- Carries the patient: the spreader's steel stem hangs on this pin in the forked end of a hoist's boom.
- Datum: the boom's centre plane. The fork's aluminium ears lie from 20 to 24.4 mm on each side, with 10.1 mm holes.
- The stem is 19.96 mm in diameter, centred, with a 10.1 mm cross hole. A plastic knuckle fills the rest of the fork.
- Load: 1,472 N downward, together with 142 Nm of sideways tilt when the patient leans. Proof load is 1.5 times that.
- The stem swings on the pin at every lift.
- The carer removes and refits it by hand for transport. It then holds the folded boom to a 3 mm plate between the ears.
- It must not work loose in use.
- 1,200 a year.

The leaning patient sets the material. One ear then takes 736 N + 142 Nm / 44.4 mm = 3.9 kN. Acting about 13 mm from the pin's most stressed section, that makes about 52 Nm, or 535 MPa in a 9.95 mm pin, and 800 MPa at proof load. Mild steel would bend. I use 42CrMo4 hardened to 34 HRC, which also resists wear from the swinging stem.

The pin is turned in one piece. A 20 mm head, 4.5 mm thick, stops it at one ear and gives fingers something to pull. The shank is 56.4 mm long: 48.8 mm through the boom, 0.6 mm of play, and a 7 mm nose. A 2.5 mm cross hole in the nose takes a 2 mm R-clip, which goes in and out without tools. The nose tapers to find the holes. The 0.15 mm of play in the holes lets the pin slide by hand. It is zinc plated.

CAD program (CadQuery, mm):

```python
"""Hanger pin."""

import cadquery as cq

PIN = 15.875
SMALL_PIN = 9.95
FLANGE = 1
WELD_PLAY = 0.5
END_PLAY = 0.6
R_CLIP = {PIN: (3, 10.5), SMALL_PIN: (2, 6)}  # wire and eye radius of DIN 11024 clips
DRILLED_NOSE = 7
MAST_W = 50.8
FORK = MAST_W + 2 * WELD_PLAY
BOOM_W = FORK - 2 * (FLANGE + WELD_PLAY)


def turned(*profile):
    """A profile of (diameter, z), revolved about z."""
    return (
        cq.Workplane("XZ")
        .polyline([(d / 2, z) for d, z in profile])
        .close()
        .revolve(360, (0, 0, 0), (0, 1, 0))
    )


PIN_HEAD = 4.5
HANGER_PIN = (SMALL_PIN, BOOM_W, 20)


def pin_profile(d, grip, head, nose):
    """A headed pin: the head lies on z = 0, the shank points down."""
    end = grip + END_PLAY + nose
    return [(0, -end), (d - 1.6, -end), (d, 0.4 * nose - end), (d, 0), (head, 0), (head, PIN_HEAD - 1.5), (head - 3, PIN_HEAD), (0, PIN_HEAD)]


def cross_hole(d, grip):
    """Height and size of the hole for a pin's R-clip."""
    wire, _ = R_CLIP[d]
    return -grip - END_PLAY - wire / 2, wire + 0.5


def drilled_pin(d, grip, head):
    z, size = cross_hole(d, grip)
    hole = cq.Workplane("YZ", origin=(0, 0, z)).circle(size / 2).extrude(head / 2, both=True)
    return turned(*pin_profile(d, grip, head, DRILLED_NOSE)).cut(hole)


result = drilled_pin(*HANGER_PIN)
```
